- Supports a dryer's horizontal exhaust duct from a frame rail beside it.
- The duct is 102 mm across and runs parallel to the rail. Its axis is 114 mm from the rail's inner face and 17 mm above the rail's underside. The rail is 152 mm high, and its corners are rounded to 10 mm.
- A bought U-bolt holds the duct down; its M8 legs are 110 mm apart.
- Load: a 7.5 kg stack stands on the duct 380 mm beyond the bracket, and the nearest other support is 383 mm the other way. With the duct's own weight, 190 N presses on the bracket.
- The air is at up to 180 °C, so the duct grows by about 0.7 mm between its supports.
- The duct's lagging is interrupted at the bracket; keep that gap under 60 mm.
- Quantity: 25 a year.

The underside of the duct lies 34 mm lower than the rail, so the bracket must reach down from the rail before it reaches out. One L of 5 mm S235 plate, laser-cut and folded once, does this without a welded corner.

- **Back, 100 mm high:** 61 mm of it overlaps the rail; the upper 51 mm of that lies flat for welding, above the rail's rounded corner. The rest hangs below and brings the shelf under the duct.
- **Thickness:** the load acts about 111 mm out from the back plate's middle. 190 × 111 ÷ 208 mm³ = 101 MPa, under half the yield of 235 MPa. In 3 mm sheet it would be about 285 MPa, and the bracket would bend.
- **Width, 50 mm:** it keeps the gap in the lagging short.
- **Shelf, 186 mm long:** it reaches 11.5 mm past the outer bolt hole.
- **Holes, 11 mm:** the 8 mm legs have 3 mm of play, enough for the duct's growth and for errors in welding.

The model, in build123d:

```python
"""Duct bracket. Its back is welded on along x = 0; the duct lies on the shelf, whose underside is z = 0."""

from build123d import *

Z = Vector(0, 0, 1)
BOTH = (1, -1)
WIDTH = 1220
RAIL_D = 76
INSIDE_W = WIDTH - 2 * RAIL_D
REGEN_D = 102
EXHAUST_X = 420
SHELF_W = 50
SHELF_H = 100
SHELF_L = 186
SHELF_T = 5
U_BOLT_D = 8
CLEAR = {4: 4.5, 5: 5.5, 6: 6.6, 8: 9, 10: 11, 12: 13.5}
CUT = Mode.SUBTRACT


def boss(d, z0, z1, points=((0, 0),), mode=Mode.ADD):
    with Locations(*[(x, y, (z0 + z1) / 2) for x, y in points]):
        Cylinder(d / 2, abs(z1 - z0), mode=mode)


def bore(d, z0, z1, points=((0, 0),)):
    boss(d, z0, z1, points, CUT)


def folded(points, t):
    """The section of a sheet folded square at each inner point, inside radius t. The points follow its outside, turning left."""
    corners = [Vector(*p) for p in points]
    normals = [Z.cross((b - a).normalized()) * t for a, b in zip(corners, corners[1:])]
    inner = [p + n + m for p, n, m in zip(corners, [Vector(), *normals], [*normals, Vector()])]
    with BuildSketch() as section:
        Polygon(*corners, *inner[::-1], align=None)
        for bends, radius in ((corners[1:-1], 2 * t), (inner[1:-1], t)):
            fillet([v for v in section.vertices() if any((Vector(v) - p).length < 0.01 for p in bends)], radius)
    return section.sketch


middle = INSIDE_W / 2 - EXHAUST_X
with BuildPart() as bracket:
    extrude(Plane.XZ * folded([(0, SHELF_H), (0, 0), (SHELF_L, 0)], SHELF_T), SHELF_W / 2, both=True)
    bore(CLEAR[10], 0, SHELF_T, [(middle + s * (REGEN_D + U_BOLT_D) / 2, 0) for s in BOTH])

result = bracket.part
```
